On a crop sprayer's nozzle, a spring presses a rubber diaphragm on its seat so that nothing drips once the pump stops; this cap holds both, and comes off by hand for cleaning. Measured outward from the nozzle body's valve face, the diaphragm is 22.2 mm across and 1 mm thick; a plunger 16.4 mm across lies on it and ends in a 4 mm stem at 15 mm, and may lift by 1.5 mm. The spring, 8 mm outside, starts on the plunger at 3.5 mm and must be 13 mm long when shut; the body has a male M24 x 1.5 thread behind its face, in which the liquid's chamber opens 18 mm wide. Liquid reaches 3.5 bar under the diaphragm, the outside is wet with pesticide, and 8,000 caps are needed a year.

Pressure on the diaphragm pushes with at most 0.35 × π/4 × 18² = 89 N, little for an M24 thread, so plastic will do. Acetal keeps its size when wet and makes a smooth thread. The cap is injection moulded and its thread tapped afterwards, which spares the tool an unscrewing core.

Inside, each step has one task:

- 5.5 mm of thread, nearly four turns.
- A shoulder 0.85 mm from the body's face squeezes the diaphragm's rim by 15 % and seals it.
- A 17 mm bore lets the plunger move.
- A narrower pocket guides the spring, with its floor at 16.5 mm. That sets the spring's 13 mm, and stops the stem after 1.5 mm.

The space behind the diaphragm stays dry. A vent of about 1.5 mm through the end keeps trapped air from resisting the lift.

Ten ribs, 34 mm across at the rim, give wet fingers a grip. They taper toward the end, as the mould opens.

The model, in CadQuery:

```python
"""Valve cap. Its axis is x: the body's valve face lies at x = -23, and outward is -x."""

import cadquery as cq

VALVE_THREAD = 24
VALVE_FACE = -23
DIAPHRAGM_T = 1
SPRING_D = 8
SPRING_FITTED = 13
SPRING_X = VALVE_FACE - 3.5


def round_x(profile):
    """Revolves (diameter, x) points."""
    return cq.Workplane("XY").polyline([(x, d / 2) for d, x in profile]).close().revolve(360, (0, 0), (1, 0))


SPRING_SEAT = SPRING_X - SPRING_FITTED
VALVE_CAP_D = 30
VALVE_RIB_D = 34
VALVE_CAP_RIM = VALVE_FACE + 9
VALVE_THREAD_FROM, VALVE_THREAD_TO = VALVE_FACE + 7.3, VALVE_FACE + 1.8
VALVE_CAP_ROOM = [(0, VALVE_CAP_RIM), (VALVE_THREAD + 0.5, VALVE_CAP_RIM), (VALVE_THREAD + 0.3, VALVE_THREAD_FROM), (VALVE_THREAD - 1.4, VALVE_THREAD_FROM),
                  (VALVE_THREAD - 1.6, VALVE_FACE - 0.85 * DIAPHRAGM_T), (17, VALVE_FACE - 0.85 * DIAPHRAGM_T),
                  (16.6, -30), (SPRING_D + 1, -36), (SPRING_D + 0.6, SPRING_SEAT),
                  (1.6, SPRING_SEAT), (1.5, SPRING_SEAT - 2), (0, SPRING_SEAT - 2)]  # dry, and vented at its end


def valve_cap_form():
    end = SPRING_SEAT - 2
    ribs = (  # grip ribs
        cq.Workplane(cq.Plane(origin=(VALVE_CAP_RIM, 0, 0), xDir=(0, 1, 0), normal=(-1, 0, 0)))
        .polarArray(12, 18, 360, 10)
        .rect(12, 2.4)
        .extrude(VALVE_CAP_RIM - end, taper=0.8)
        .intersect(round_x([(0, VALVE_CAP_RIM), (VALVE_RIB_D, VALVE_CAP_RIM), (VALVE_RIB_D - 0.6, -28), (19, end), (0, end)]))
    )
    return (
        round_x([(0, VALVE_CAP_RIM), (VALVE_CAP_D, VALVE_CAP_RIM), (VALVE_CAP_D - 0.8, -26), (24, -28), (21.5, -34), (15, end), (0, end)])
        .union(ribs)
        .cut(round_x(VALVE_CAP_ROOM))
    )


thread = (
    cq.Workplane("YZ", origin=(VALVE_THREAD_TO, 0, 0))
    .circle(VALVE_THREAD / 2)
    .extrude(VALVE_THREAD_FROM - VALVE_THREAD_TO)
)

result = valve_cap_form().cut(thread)
```
